- Lower front panel of a floor-standing laboratory machine. It covers the mains electrics, so it may come off only with a tool.
- Datum: the cabinet's middle and its lower edge, 70 mm above the ground.
- Cabinet: welded polypropylene, 460 mm wide over its side walls.
- Fixing points: M6 threads in two upright bars, 205 mm each side of the middle, 52 and 382 mm up. Welding may leave them 0.8 mm out of place in any direction.
- Panel above: leans back 10 degrees. The lower edge of its face is 434 mm up and 12 mm in front of the bars; from there its underside slopes down toward the rear. The two faces should meet in a narrow, even seam.
- Load: its own weight, and knocks from shoes and trolleys.
- It is wiped clean, and people brush past its edges.
- 200 a year.

Routed face up from 12 mm polypropylene sheet, the panel matches the cabinet and needs no paint or earth wire. It measures 460 x 431.5 mm and weighs 46 x 43.15 x 1.2 cm³ x 0.91 g/cm³ = 2.2 kg.

The height follows from the leaning panel above. Over 12 mm of depth its underside drops 12 x sin 10° = 2.1 mm. Stopping 2.5 mm short of the seam line therefore leaves 0.4 mm at the rear.

The front edges at the bottom and sides have 3 mm bevels, since people brush past them. The top edge stays square, because a bevel would widen the seam.

The four holes are 9.5 mm, round steel sleeves of 7.9 mm. The panel can therefore shift 0.8 mm each way to suit the welded cabinet, and the sleeves, not the plastic, take the screws' clamping force. Counterbores of 13 mm, 7.5 mm deep, sink the socket heads below the face.

The model, in OpenSCAD:

```openscad
// Base panel.

$fn = 96;

WIDTH = 460;
BASE_H = 434;
WALL = 12;
EDGE_BEVEL = 3;
KNEE_GAP = 2.5;
PANEL_SCREW_X = 205;
PANEL_SINK_D = 13;
PANEL_SINK = 6;
COLLAR_T = 1.5;
PANEL_HOLE = 9.5;
BASE_SCREWS = [52, BASE_H - 52];

eps = 0.01;

module both_sides(heights, x = PANEL_SCREW_X) {
    for (h = heights, side = [-1, 1])
        translate([side * x, h, 0])
            children();
}

module panel_screw() {
    sink = PANEL_SINK + COLLAR_T;
    translate([0, 0, -WALL - eps])
        cylinder(d = PANEL_HOLE, h = WALL + 2 * eps);
    translate([0, 0, -sink])
        cylinder(d = PANEL_SINK_D, h = sink + eps);
}

// Front face at z = 0, bevelled along the bottom and both sides
module panel_body() {
    height = BASE_H - KNEE_GAP;
    hull() {
        translate([-WIDTH / 2, 0, -WALL])
            cube([WIDTH, height, WALL - EDGE_BEVEL]);
        translate([-WIDTH / 2 + EDGE_BEVEL, EDGE_BEVEL, -WALL])
            cube([WIDTH - 2 * EDGE_BEVEL, height - EDGE_BEVEL, WALL]);
    }
}

difference() {
    panel_body();
    both_sides(BASE_SCREWS) panel_screw();
}
```
